Spilled samples must stay in the tray round a heated tube block, where they can be wiped up; this part seals the tray's floor. Datum: centre of the block on the heating plate, mm.
- Heating plate below: flat, 84×131, corners R5, up to 100 °C.
- Collar above: its flat underside is held 2.0 over the plate by four round stops at (±32,±60.3). They taper from 6.0 at the collar to 5.8 at the plate. The collar's opening follows the block and its ears with nearly 0.5 of play.
- Block: 73×108.6, with three ears 8 wide, rounded R4 about (0,−58.3) and (±18,58.3), and R3 at their roots. It is lifted out and put back often, and must not drag on the seal.
- No pocket may remain beside the block that a cloth can't reach.
- Meets water and 70% ethanol.
- Stays on the collar when that is removed.
- 1,500 a year.

Heat up to 100 °C and ethanol point to silicone, and a closed-cell sponge seals with little force from the screws. The sheet is 3 mm thick and the stops hold the gap at 2 mm, so it is always squeezed by a third, however hard the screws are tightened.

The opening follows the block and its ears with 0.3 mm of play. That is enough for the block to lift out freely, and less than the collar's own play, so no recess is left under the collar's edge. Liquid still creeps into so narrow a slit, and is wiped up with the block lifted out.

Outside it measures 84 × 132 mm, which covers the plate to its edge. The four holes are 5.4 mm, a little smaller than the stops, so the gasket grips them and is located while its adhesive takes hold of the collar.

A steel-rule die cuts it from self-adhesive sheet. Such a die needs webs that don't tear, and the narrowest here, beside the stop holes, is 3 mm.

The model, in CadQuery:

```python
"""Gasket."""

import cadquery as cq


def corners(a, b, x=0, y=0):
    return [(x + i * a, y + j * b) for i in (-1, 1) for j in (-1, 1)]


HOT_R = 5
WELLS = (5, 7)
WELL_PITCH = (15, 15.8)
SLOT_W = 2
BLOCK = tuple(n * pitch - SLOT_W for n, pitch in zip(WELLS, WELL_PITCH))
EAR_R = 4
EAR_ROOT_R = 3
EARS = [(x, s * (BLOCK[1] / 2 + EAR_R)) for x, s in ((0, -1), (-18, 1), (18, 1))]
GASKET = (84, 132)
GASKET_T = 3
GASKET_PLAY = 0.3
GASKET_HOLE = 5.4
COLLAR_SCREWS = corners(32, 60.3)


def block_outline(height, grow=0):
    ears = (
        cq.Workplane("XY")
        .pushPoints([(x, y - EAR_R * y / abs(y)) for x, y in EARS])
        .slot2D(2 * EAR_R + 2 * (EAR_R + grow), 2 * (EAR_R + grow), 90)
        .extrude(height)
    )
    return (
        cq.Workplane("XY")
        .rect(BLOCK[0] + 2 * grow, BLOCK[1] + 2 * grow)
        .extrude(height)
        .union(ears)
        .edges("|Z")
        .filter(
            lambda e: abs(abs(e.Center().y) - BLOCK[1] / 2 - grow) < 0.01
            and abs(e.Center().x) < BLOCK[0] / 2
        )
        .fillet(EAR_ROOT_R - grow)
    )


def make_gasket():
    """Stuck under the collar, over its four stops; it fills the gap to within 0.3 mm of the block, so that a cloth reaches all liquid once the block is out."""
    return (
        cq.Workplane("XY")
        .rect(*GASKET)
        .extrude(GASKET_T)
        .edges("|Z")
        .fillet(HOT_R)
        .faces(">Z")
        .workplane(origin=(0, 0, 0))
        .pushPoints(COLLAR_SCREWS)
        .hole(GASKET_HOLE)
        .cut(block_outline(GASKET_T, GASKET_PLAY))
    )


result = make_gasket()
```
